A clear splash guard, 3 mm thick, hinges between the walls of a sample chamber. On each wall it needs a stop that holds it upright, and carries it once folded level toward the user.

Datums: the guard's hinge axis and the wall's inner face. Upright, the guard's rear face is 1.5 mm behind the axis. Folded, its tail reaches 15 mm behind the axis, with its upper face 1.5 mm above. The 1.52 mm wall has two 3.4 mm holes, 7.85 mm behind the axis and 8 and 20 mm above it. A thumb screw, M3 x 10 with a 12 mm head, comes through the guard 28 mm above the axis and 11.94 mm from the wall; fingers have to turn it.

At 20 g the guard, 0.12 kg and centred 35 mm up, pulls each screw with 15 N. Ethanol and UV-C reach it. We need 2,000 a year.

Two flat faces do the stopping: the front one backs the upright guard, and the underside meets its tail when it is folded. A plain block has both, so it is sawn from rectangular acetal bar and tapped in a jig. Acetal bears ethanol and takes threads directly; long exposure to UV-C is to be tested.

The block is 12.7 mm deep, so the 10 mm thumb screw, less the guard's 3 mm, ends inside it. At 15 N the thread carries 15 / (π x 3 x 7) = 0.2 MPa. The width of 15.875 mm leaves 2.4 mm of material beyond that thread. The screw's head then stands 5.9 mm off the wall. That is too narrow for a fingertip, so finger and thumb grip the head from above and below, and turn it in short strokes.

At 32 mm high, the block holds both wall screws and the thumb screw, with 8 mm between the nearest two. All three M3 threads run right through, so one piece serves either wall when it is turned half round.

The model, in build123d:

```python
"""Guard block, as it stands on the left wall.

The origin is the middle of its underside: 7.94 mm from the wall, 7.85 mm behind the hinge axis and 1.5 mm above it.
+x points away from the wall, -y toward the user. GUARD_PIVOT, GUARD_SCREW_Z and GUARD_BLOCK_SCREWS are heights above the bench.
"""

from build123d import *

ON = (Align.CENTER, Align.CENTER, Align.MIN)
RIGHT = (1, 0, 0)
FRONT = (0, -1, 0)
UP = (0, 0, 1)
GUARD_T = 3
GUARD_SCREW_Z = 220
GUARD_PIVOT = 192
GUARD_BLOCK, GUARD_BLOCK_SCREWS, GUARD_SCREW_IN = (15.875, 12.7, 32), (200, 212), 4


def at(point, way=UP):
    """A place whose z axis points that way."""
    return Plane(origin=point, z_dir=way).location


def drill(places, d, depth=None):
    with Locations(*places):
        Hole(d / 2, depth)


foot = GUARD_PIVOT + GUARD_T / 2
with BuildPart() as block:
    Box(*GUARD_BLOCK, align=ON)
    drill([at((0, 0, z - foot), RIGHT) for z in GUARD_BLOCK_SCREWS] + [at((GUARD_SCREW_IN, 0, GUARD_SCREW_Z - foot), FRONT)], 3)

result = block.part
```
